To lock a plain 8 mm motor shaft in a reducer's input hub, this collar squeezes the hub's slit nose, 9.99 mm across with four fingers about 1 mm thick, hard enough to pass 0.85 N m at 3,000 rpm. It sits between a step and a circlip 8.1 mm apart, inside a 26.5 mm bore that narrows to 24 mm over the collar's first millimetre, and is tightened with a hex key through a 5 mm hole in the housing whose line runs square to the shaft, 7.2 mm beside its axis and at mid-width. It must release again when the motor is changed; 1,800 a year.

A single tangential screw in line with the hole does the job, and M3 of class 12.9 is enough. At 2 N m it pulls about 3,300 N, and 2 × 0.12 × 3,300 × 4 mm gives 3.2 N m on the shaft, less what it takes to bend collar and fingers.

The collar is 22 mm across and 8 mm wide, turned from 42CrMo4 for the thread's sake, then counterbored and tapped across, slit last and blackened. A 1 mm slit on the screw's side only leaves the 6 mm wall opposite as the hinge.

The screw head sits in a 6 mm counterbore, 4 mm from the middle plane, and its outer corner sweeps 24 mm, so it turns free in the 26.5 mm bore. Above the slit the hole is 3.2 mm, below it is threaded, so the screw draws the halves together. The 10 mm bore slides over the nose when slack.

The model, in build123d:

```python
"""Clamp collar. One tangential screw draws the slit shut."""

from build123d import *

EDGE = 0.3  # chamfer
ACCESS_X = 7.2
COLLAR_D, COLLAR_W, COLLAR_BORE = 22, 8, 10
SLIT_W = 1
CLAMP_SCREW_D = 3
CLAMP_HOLE_D, CLAMP_COUNTERBORE_D = 3.2, 6
CLAMP_SEAT_Y = 4
UP = (Align.CENTER, Align.CENTER, Align.MIN)

with BuildPart() as collar:
    Cylinder(COLLAR_D / 2, COLLAR_W, align=UP)
    Hole(COLLAR_BORE / 2)
    chamfer(collar.edges().filter_by(GeomType.CIRCLE), EDGE)
    with Locations(Pos(ACCESS_X, COLLAR_D / 2, COLLAR_W / 2) * Rot(-90, 0, 0)):
        CounterBoreHole(CLAMP_HOLE_D / 2, CLAMP_COUNTERBORE_D / 2, COLLAR_D / 2 - CLAMP_SEAT_Y, COLLAR_D / 2)
        Hole(CLAMP_SCREW_D / 2, COLLAR_D)
    Box(COLLAR_D, SLIT_W, COLLAR_W, align=(Align.MIN, Align.CENTER, Align.MIN), mode=Mode.SUBTRACT)

result = collar.part
```
